When a palletizing robot stops hard, a plastic sack lying on its gripper's fingers tends to shoot out endwise. An aluminium plate, 380 by 240 mm with 40 mm corners, presses on the sack from above with 196 N, and its smooth face needs a surface that grips. The plate is held to its cylinder by four M5 countersunk screws with heads 11.2 mm across. They are driven from the sack's side, 20 mm lengthwise and 12 mm crosswise from the plate's centre, and must stay reachable. Wood dust is everywhere. Twelve a year.

Natural rubber grips plastic film well and gives a little over the pellets. With friction of 0.5, 196 N holds back 98 N, which is 6.5 m/s² on a 15 kg sack before the fingers add anything.

The pad is cut by laser from 3 mm sheet to the plate's full outline, 380 by 240 mm with 40 mm corners, and glued on. Covering the whole face keeps the pressure near 2 kPa, so the film isn't marked, and leaves no metal edge against the sack. Four 13 mm holes lie over the screws, a little wider than their heads. The plate can then come off its cylinder with the pad still glued to it, and a worn pad is replaced by cutting another from the same sheet.

The part in CadQuery (millimetres):

```python
"""Press pad. Rubber facing that keeps the sack from sliding out endwise in a quick stop"""

import cadquery as cq


def four(x, y):
    return [(-x, -y), (x, -y), (x, y), (-x, y)]


PRESS_SCREWS = four(20, 12)
PRESS_PLATE, PRESS_PAD_T = (380, 240, 40), 3

length, width, corner_r = PRESS_PLATE

result = (
    cq.Workplane("XY")
    .rect(length, width)
    .extrude(PRESS_PAD_T)
    .edges("|Z")
    .fillet(corner_r)
    .cut(cq.Workplane("XY").pushPoints(PRESS_SCREWS).circle(13 / 2).extrude(PRESS_PAD_T))
)
```
